- A robot's forearm needs a carrier for the conduit that feeds the elbow motor.
- Datum: the first of two round pads on the forearm, x along the arm.
- The pads have M8 threads at x = 0 and 195 mm, and stand about 3 mm proud of the casting.
- A conduit clamp, 30 × 72 mm, sits at x = 270, with M6 screws at y = ±27 that reach 7 mm into the tray.
- The 34 mm conduit is also tied down at x = 45 and 230 with cable ties 4.8 mm wide, which go down at y = ±28.
- Pull on the clamp: 100 N in any direction.
- The arm moves a few times an hour, indoors.
- Yearly need: 200.

All the fixings lie in one plane, so a flat plate does the job and no bend is needed. It runs from x = −50 to 305 and is 84 mm wide, which leaves 6 mm beside the 72 mm clamp.

Strength does not set the thickness. The clamp stands 75 mm past the second pad, and 100 N square to the plate there puts 7,500 / ((84 − 9) × 6.35² / 6) = 15 MPa in it, across the screw's hole. Thread does: 6.35 mm of mild steel holds six turns of M6, so the clamp is screwed down from the front with the tray already in place.

Two 9 mm holes take the M8 screws. Four 8 mm holes let the ties through, and the 3 mm gap over the casting leaves room for them underneath. The corners have 10 mm radii, since cables and hands pass close by. Laser cut, tapped in a jig and powder coated black.

The model, in build123d:

```python
"""Cable tray. x counts from the elbow's axis: the first pad, the brief's datum, is at x = 235. z = 0 is the face that lies on the pads."""

import math
from collections import namedtuple
from build123d import *

STOCK = 3                                   # on machined faces of castings
PITCH = {3: 0.5, 4: 0.7, 5: 0.8, 6: 1, 8: 1.25, 10: 1.5, 12: 1.75, 16: 2, 20: 2.5}
CLEAR = {3: 3.4, 4: 4.5, 5: 5.5, 6: 6.6, 8: 9, 10: 11, 12: 13.5, 16: 17.5}
TAP_DRILL = {3: 2.5, 4: 3.3, 5: 4.2, 6: 5, 8: 6.8, 10: 8.5, 12: 10.2, 16: 14, 20: 17.5}
DOWEL_SLOT, DOWEL_FLOAT = 10.05, 1          # a far pair's second dowel enters a slot: its width, and the room each way along it
ZERO_KEY = 10
SHEET = 6.35
CLAMP_GAP = 54


def polar(r, angle):
    return (r * math.cos(math.radians(angle)), r * math.sin(math.radians(angle)))


def plus(a, b):
    return tuple(u + v for u, v in zip(a, b))


def face(origin, normal, x_dir=None):
    """A plane that looks along its normal."""
    return Plane(origin, x_dir or ((0, 1, 0) if abs(normal[0]) > 0.9 else (1, 0, 0)), normal)


def up(z, at=(0, 0)):
    return face((*at, z), (0, 0, 1))


Seat = namedtuple("Seat", "name plane d high inner stock lead fit ramp", defaults=(0, STOCK, 0, False, 45))
Notch = namedtuple("Notch", "name plane")
Slot = namedtuple("Slot", "name plane depth")
Pad = namedtuple("Pad", "name plane size inner")
Holes = namedtuple("Holes", "name plane points d depth tap spot ream pitch", defaults=(0, None, False, 0))


def tapped(name, plane, points, size, depth, spot=None):
    return Holes(name, plane, points, TAP_DRILL[size], depth, size, spot, pitch=PITCH[size])


def drilled_depth(holes):
    return holes.depth + 3 * holes.pitch


def lathe_solid(profile, plane=Plane.XY):
    """A profile of (r, z), turned about the plane's normal."""
    return Solid.revolve(Face(Wire.make_polygon([(r, 0, z) for r, z in profile])), 360, Axis.Z).moved(plane.location)


def pad_outline(pad):
    half = pad.size / 2
    return oblong(-half, -half, half, half, 12).moved(pad.plane.location)


def notch_outline(notch):
    return oblong(0, -ZERO_KEY / 2, 26, ZERO_KEY / 2, 4).moved(notch.plane.location)


def slot_outline(slot):
    return Face(belt([(s * DOWEL_FLOAT, 0, DOWEL_SLOT / 2) for s in (-1, 1)])).moved(slot.plane.location)


def cutters(feature):
    """What the tools take away for one feature."""
    if isinstance(feature, Pad):
        return [Solid.extrude(pad_outline(feature), feature.plane.z_dir * (STOCK + 1))]
    if isinstance(feature, Notch):
        return [Solid.extrude(notch_outline(feature), feature.plane.z_dir * -ZERO_KEY)]
    if isinstance(feature, Slot):
        return [Solid.extrude(slot_outline(feature), feature.plane.z_dir * -feature.depth)]
    if isinstance(feature, Seat):
        r, high, lead, slope = feature.d / 2, feature.high, feature.lead, math.tan(math.radians(feature.ramp))
        mouth = [(r, high - lead / slope), (r + lead + 0.2 * slope, high + 0.2), (0, high + 0.2)] if lead else [(r, high), (0, high)]
        return [lathe_solid([(0, 0), (r, 0), *mouth], feature.plane)]
    r, deep = feature.d / 2, drilled_depth(feature)
    wide = feature.tap / 2 or r
    thread = [(r, -feature.depth), (wide, -feature.depth)] if feature.tap else []
    top = [(wide, 0), (feature.spot[0] / 2, 0), (feature.spot[0] / 2, feature.spot[1]), (0, feature.spot[1])] if feature.spot else [(wide, 0.5), (0, 0.5)]
    one = lathe_solid([(0, -deep - 0.6 * r), (r, -deep), *thread, *top])
    return [one.moved(place) for place in heads(feature)]


def heads(holes):
    return [holes.plane.location * Pos(*p) for p in holes.points]


def machined(blank, features):
    with BuildPart() as piece:
        add(blank)
        for feature in features:
            add(cutters(feature), mode=Mode.SUBTRACT)
    return piece.part


def rounded(corners):
    """A face from corners (x, y, radius)."""
    outline = Face(Wire.make_polygon([c[:2] for c in corners]))
    for x, y, radius in corners:
        if radius:
            outline = outline.fillet_2d(radius, [min(outline.vertices(), key=lambda v: math.hypot(v.X - x, v.Y - y))])
    return outline if outline.normal_at().Z > 0 else -outline


def oblong(x0, y0, x1, y1, r):
    return rounded([(x0, y0, r), (x1, y0, r), (x1, y1, r), (x0, y1, r)])


def belt(circles):
    """The outline of a belt laid anticlockwise round circles (x, y, r)."""
    pairs = list(zip(circles, circles[1:] + circles[:1]))
    normals = [math.degrees(math.atan2(b[1] - a[1], b[0] - a[0]) - math.acos((a[2] - b[2]) / math.dist(a[:2], b[:2]))) for a, b in pairs]
    on = lambda c, angle: plus(c[:2], polar(c[2], angle))
    edges = []
    for (a, b), before, after in zip(pairs, normals[-1:] + normals[:-1], normals):
        edges.append(Edge.make_three_point_arc(on(a, before), on(a, before + (after - before) % 360 / 2), on(a, after)))
        edges.append(Edge.make_line(on(a, after), on(b, after)))
    return Wire(edges)


TRAY_BOLTS = [(235, 0), (430, 0)]
CLAMP_BOLTS = [(0, -CLAMP_GAP / 2), (0, CLAMP_GAP / 2)]
TRAY_OUTLINE, TRAY_CLAMP = oblong(185, -42, 540, 42, 10), up(SHEET, (505, 0))
TRAY_TIES = (280, 465)
TIE_GAP = 56
TRAY_HOLES = [(x, y, CLEAR[8]) for x, y in TRAY_BOLTS] + [(x, s * TIE_GAP / 2, 8) for x in TRAY_TIES for s in (-1, 1)]
TRAY_CUTS = [tapped("clamp screws", TRAY_CLAMP, CLAMP_BOLTS, 6, SHEET + 3)]
outline = TRAY_OUTLINE
thickness = SHEET
holes = TRAY_HOLES
features = TRAY_CUTS

with BuildPart() as piece:
    with BuildSketch():
        add(outline)
        for x, y, d in holes:
            with Locations((x, y)):
                Circle(d / 2, mode=Mode.SUBTRACT)
    extrude(amount=thickness)

result = machined(piece.part, features)
```
